Six equal-profiled walls form the hexagonal sound box of an erhu; this is the plain one, four to a box, so 12,000 a year. Distances are from the box's axis and its front end.

- Neighbours: a wall on each side, at 60 degrees to this one, joined along the full 129 mm.
- Skin: stretched over the front edge and stuck to the outside, which must be flat at 43.5 mm from the axis for the first 18 mm. It pulls with 5.6 N per mm of edge, inward and rearward.
- Neck: stands on the inside of one wall, 31 mm from the axis, 36.5 mm back.
- Base: bears on the outside of that wall, through the skin from 6 to 16 mm back, and at 38 mm from the axis from 120 to 126 mm back.
- Rear lattice: six-sided, 66.2 mm across flats, 3 mm thick, to sit inside the rear end.
- Dry winters and humid summers. The outside is on show.

All six walls share a profile, so the neck's and the base's faces apply here too. I rout the stave from rosewood with the grain lengthwise, inside and outside, and cut the mitres with a 60 degree vee cutter. The joints are then long grain, which glues well, and the skin's inward pull squeezes them shut at the front.

The front edge is rounded to 1.5 mm so that it doesn't cut the skin. Inside, the mouth opens from 31 to 38 mm over the first 24 mm. That frees more skin to move and still leaves 5.5 mm of wood at the rim.

Behind the skirt the outside narrows to 39 mm, swells to 40.5 mm and ends in two beads and a 38 mm collar. These are for looks, though the collar also rests on the base's rear land. A rebate 5 mm deep, 33.5 mm from the axis, takes the lattice with 0.4 mm of play and sets it 2 mm inside the end.

CAD program (FreeCAD, mm):

```python
"""Stave."""

from math import radians, sqrt, tan
import FreeCAD as App
import Part
from FreeCAD import Vector

TAN30 = tan(radians(30))
BOX_LENGTH = 129
FRONT_R, RIM_ROUND = 43.5, 1.5
SKIN, SKIRT = 0.5, 18
WAIST, BELLY = (62, 39), (92, 40.5)  # y, r
BEAD_Y, BEAD_WIDTH, BEAD_HEIGHT, BEADS, BEAD_ROOT_R = 108, 4.5, 1.5, 2, 37
COLLAR_Y, COLLAR_R = 120, 38
MOUTH_R, BORE_R, MOUTH_LENGTH = 38, 31, 24  # inside of the box
REBATE_R, REBATE_Y = 33.5, 124  # seat of the rear lattice
CRADLE_R = FRONT_R + SKIN + 1.5


def point(y, r):
    return Vector(0, y, r)


spline = Part.BSplineCurve()
spline.interpolate(
    Points=[point(SKIRT, FRONT_R), point(*WAIST), point(*BELLY), point(BEAD_Y, BEAD_ROOT_R)],
    InitialTangent=point(1, -0.1),
    FinalTangent=point(1, -0.4),
)
edges = [spline.toShape()]
for y in (BEAD_Y + k * BEAD_WIDTH for k in range(BEADS)):
    edges.append(Part.Arc(
        point(y, BEAD_ROOT_R),
        point(y + BEAD_WIDTH / 2, BEAD_ROOT_R + BEAD_HEIGHT),
        point(y + BEAD_WIDTH, BEAD_ROOT_R),
    ).toShape())
edges += Part.makePolygon([
    point(BEAD_Y + BEADS * BEAD_WIDTH, BEAD_ROOT_R),
    point(COLLAR_Y, COLLAR_R),
    point(BOX_LENGTH, COLLAR_R),
    point(BOX_LENGTH, REBATE_R),
    point(REBATE_Y, REBATE_R),
    point(REBATE_Y, BORE_R),
    point(MOUTH_LENGTH, BORE_R),
    point(0, MOUTH_R),
    point(0, FRONT_R - RIM_ROUND),
]).Edges
rim = RIM_ROUND * (1 - sqrt(0.5))
edges.append(Part.Arc(
    point(0, FRONT_R - RIM_ROUND), point(rim, FRONT_R - rim), point(RIM_ROUND, FRONT_R)
).toShape())
edges.append(Part.LineSegment(point(RIM_ROUND, FRONT_R), point(SKIRT, FRONT_R)).toShape())

profile = Part.Face(Part.Wire(edges))
stave = profile.extrude(Vector(FRONT_R, 0, 0)).fuse(profile.extrude(Vector(-FRONT_R, 0, 0)))

# mitres
wedge = Part.Face(Part.makePolygon([
    Vector(0, 0, 0),
    Vector(CRADLE_R * TAN30, 0, CRADLE_R),
    Vector(-CRADLE_R * TAN30, 0, CRADLE_R),
    Vector(0, 0, 0),
])).extrude(Vector(0, BOX_LENGTH, 0))

result = stave.common(wedge).removeSplitter()
Part.show(result)
```
